A latch lever on a docking station swings about a fixed screw and needs a bearing there.
- Lever: stainless sheet 6 mm thick, with a 10.2 mm bore. It must swing freely while the screw is fully tight.
- Frame plate: the lever's near face runs 2 mm away from it.
- Screw: M6, into the frame plate, with a 12 mm washer under its head.
- Load: a foot on the longest lever presses with 200 N, 64 mm from the pivot, against a stop 36 mm on the other side. The pivot then takes 556 N. The tread's middle is 24 mm to the side of the lever's, toward the frame plate, so the foot also tips the lever with 4.8 N m.
- Motion: up to 14 degrees, some dozens of times a day, without regular greasing.
- Splashes of water and detergent.
- Quantity: 1,200 a year.

The screw has to be tight and the lever loose, so the bush takes the clamping force and the lever turns on it. Its journal is 6.3 mm long for a lever of 6 mm, which leaves 0.3 mm of end play under the washer. At 10 mm diameter it has 0.2 mm of play in the bore.

A collar 2 mm thick sets the distance to the frame plate, so no loose spacer is needed. Its 16 mm diameter gives the lever a ring almost 3 mm wide to run against.

Brass C360 runs well against stainless steel without grease, doesn't rust, and is turned quickly from bar. With a foot on the lever the mean pressure is 556/(10 x 6) = 9 MPa, which is low for brass. The edges bear more, because the foot also tips the lever with 200 x 24 = 4,800 N mm. The rims of collar and washer take that 8 + 6 = 14 mm apart, with 343 N each. Even if the brass yields at 200 MPa, 343 N needs less than 2 mm² of it, so the edges only bed in a little. The lever is on its stop by then, and doesn't rub under this load.

The 6.6 mm hole clears the M6 screw, and a 0.3 mm chamfer leads the lever on.

The model, in OpenSCAD:

```openscad
// Hook bush.

$fn = 96;

FRAME_X = 250;
HOOK_X = 245;
HOOK_T = 6;

HOOK_BUSH = [FRAME_X - HOOK_X - HOOK_T / 2, HOOK_T + 0.3];

module hook_bush_profile() {
    collar = HOOK_BUSH[0];
    journal = HOOK_BUSH[1];
    polygon([
        [3.3, 0],
        [8, 0],
        [8, collar],
        [5, collar],
        [5, collar + journal - 0.3],
        [4.7, collar + journal],
        [3.3, collar + journal]
    ]);
}

rotate_extrude() hook_bush_profile();
```
